Needed: a lid for the oil-filled gimbal cup of a seismometer.

Heights from the cup's rim:
- Cup: 128 bore, Ø150 outside, six M4 threads on a 69.5 mm radius. Pivot pins cross the wall with their upper edge 13.5 mm below the rim.
- The sensor block inside is Ø50, and its top is 22 mm above the rim. It leans 30° any way about a pivot 20 mm below the rim, and its thin leads need slack above it.
- A feed-through M12 × 1.5, 12 mm high, goes on the axis; a fill plug M8 × 1 beside it.
- A deck lies 65 mm above the rim. The feed-through's cable goes up through a Ø60 hole in it, on the axis.
- The 1.1 kg of silicone oil grows by some 45 cm³ from −2 to 40 °C and needs air space.
- The sphere around it is evacuated: 0.8 bar acts from inside.
- Oil must not escape, however the ship rolls. We build 30 a year.

The block stands above the rim, so the lid is a hat and not a plate. Leaning 30°, the block's top corner rises to 29 mm above the rim. The inside is 44 mm high and Ø116, which leaves 15 mm for loops of lead and enough air for the oil to grow. Its top is 52 mm above the rim; with the feed-through on it, it ends 1 mm below the deck.

It is turned from 6061 and anodised. The dome's wall is 3 mm; the top is 8 mm, to give the two threads their length.

The pressure pushes it up with 0.08 × π × 64² = 1,030 N, or 172 N for each M4 screw, so a 6 mm flange is ample. The seal does not depend on screw tension: a 2.5 mm O-ring sits in a groove round a spigot that fits the bore with 0.08 mm of play. The spigot is 10 mm deep and ends 3.5 mm above the pivot pins.

The fill plug stands 40 mm off the axis, clear of the feed-through's hexagon.

The model, in CadQuery:

```python
"""Cup lid."""

import cadquery as cq

CLEAR = {3: 3.4, 4: 4.5, 5: 5.5, 6: 6.6, 8: 9, 12: 13.5}
LEAD_IN = 0.5
SEAL_PLAY = 0.08
GROOVE_W = 3.15
GROOVE_DEPTH = 2
CUP_D = 150
CUP_BORE = 128
LID_SCREW_R = 69.5
LID_SCREWS = 6
LID_FLANGE, LID_SPIGOT, LID_GROOVE_AT, LID_D, LID_BORE, LID_H, LID_TOP, LID_EDGE, LID_LEAD_IN = 6, 10, 3, 122, 116, 52, 8, 2, 1.5
FEED_THREAD = 12
FILL_X = 40
FILL_THREAD = 8


def half_section(*points):
    """The section of a round piece, as (radius, height)."""
    return cq.Workplane("XZ").polyline(points).close()


land, root, r, c = (CUP_BORE - SEAL_PLAY) / 2, CUP_BORE / 2 - GROOVE_DEPTH, CUP_D / 2, LEAD_IN
lid = (
    half_section((0, LID_H), (0, LID_H - LID_TOP), (LID_BORE / 2, LID_H - LID_TOP), (LID_BORE / 2, -LID_SPIGOT), (land - c, -LID_SPIGOT), (land, c - LID_SPIGOT),
                 (land, -LID_GROOVE_AT - GROOVE_W), (root, -LID_GROOVE_AT - GROOVE_W), (root, -LID_GROOVE_AT), (land, -LID_GROOVE_AT), (land, 0), (r - c, 0), (r, c),
                 (r, LID_FLANGE - LID_LEAD_IN), (r - LID_LEAD_IN, LID_FLANGE), (LID_D / 2, LID_FLANGE), (LID_D / 2, LID_H - LID_EDGE), (LID_D / 2 - LID_EDGE, LID_H))
    .revolve(360, (0, 0), (0, 1))
    .copyWorkplane(cq.Workplane("XY", origin=(0, 0, LID_H)))
    .pushPoints([(0, 0)])
    .hole(FEED_THREAD)  # M12 x 1.5
    .pushPoints([(FILL_X, 0)])
    .hole(FILL_THREAD)  # M8 x 1
    .polarArray(LID_SCREW_R, 30, 360, LID_SCREWS)
    .hole(CLEAR[4])
)

result = lid
```
